- Turning shaft of a pallet stop on a roller deck. It carries three fingers and is locked at its front end.
- Datum: its front end, on its axis.
- Bearings: just ahead of the front end, and 1,476 behind it. Each runs on a stub that is seated in the shaft; the rear stub can bridge up to 80 mm.
- Locking quadrant: 12 thick, over the front end.
- Fingers: 10 thick, at 213, 583 and 953.
- An M6 set screw reaches the front stub radially at 18.
- Rollers 88.9 across lie 99 to each side and 72.5 above.
- An overrunning pallet pushes each finger with 2.4 kN, 139 above the axis.
- Indoors. 80 a year.

The blow bends the shaft between its bearings and twists it toward the lock. The moment peaks at the middle finger, at 1.65 kN m. A 50 × 5 tube has a section modulus of 7,245 mm³, so bending is 228 MPa; with the twist it comes to about 240. S355 covers that, while mild steel would be at its limit.

At 50 mm the tube clears both rollers by 53 mm, leaving space for the fingers to swing. The 40 mm bore takes turned stubs at both ends.

It is sawn to 1,400 mm, which leaves 76 mm for the rear stub to bridge. It needs no machining before it is welded. Fingers, quadrant and stubs are welded on, and the whole is then zinc plated.

The tube has no hole for the set screw when it is plated. Through one, the bath would creep in along the 0.2 mm gap round the front stub and stay in the hollow between the stubs, where it can't be rinsed out and would corrode the steel. Drain holes wouldn't cure that, as the gaps round both stubs, 80 mm deep, would still hold the bath. Instead, both stubs must be welded in tight all round, and the set screw's hole left until after plating, in the front stub as well as in the wall, because the stub's socket for the motor shaft is open to the bath too. The stub's designer is asked to leave out its M6 cross hole, 18 mm from the tube's end. After plating, drill 5 mm at 18 mm, on the fingers' side, through the wall and on through the stub into its socket. Open the wall to 6.6 mm, tap the stub M6, clear the burr from the socket and touch up the bare edge with zinc paint. Shut like this, the shaft must never be hot-dip galvanised instead: it could burst in the molten zinc.

The part in FreeCAD (millimetres):

```python
"""Stop shaft, as sawn. Origin at the front end.

The set screw's hole, at 18, is drilled only after welding and plating: it would let the bath in.
"""

import FreeCAD as App
import Part
from FreeCAD import Vector

STOP_TUBE_D = 50
STOP_TUBE_WALL = 5
STOP_TUBE_L = 1400

shaft = Part.makeCylinder(STOP_TUBE_D / 2, STOP_TUBE_L)
bore = Part.makeCylinder(STOP_TUBE_D / 2 - STOP_TUBE_WALL, STOP_TUBE_L + 2, Vector(0, 0, -1))

result = shaft.cut(bore)
Part.show(result)
```
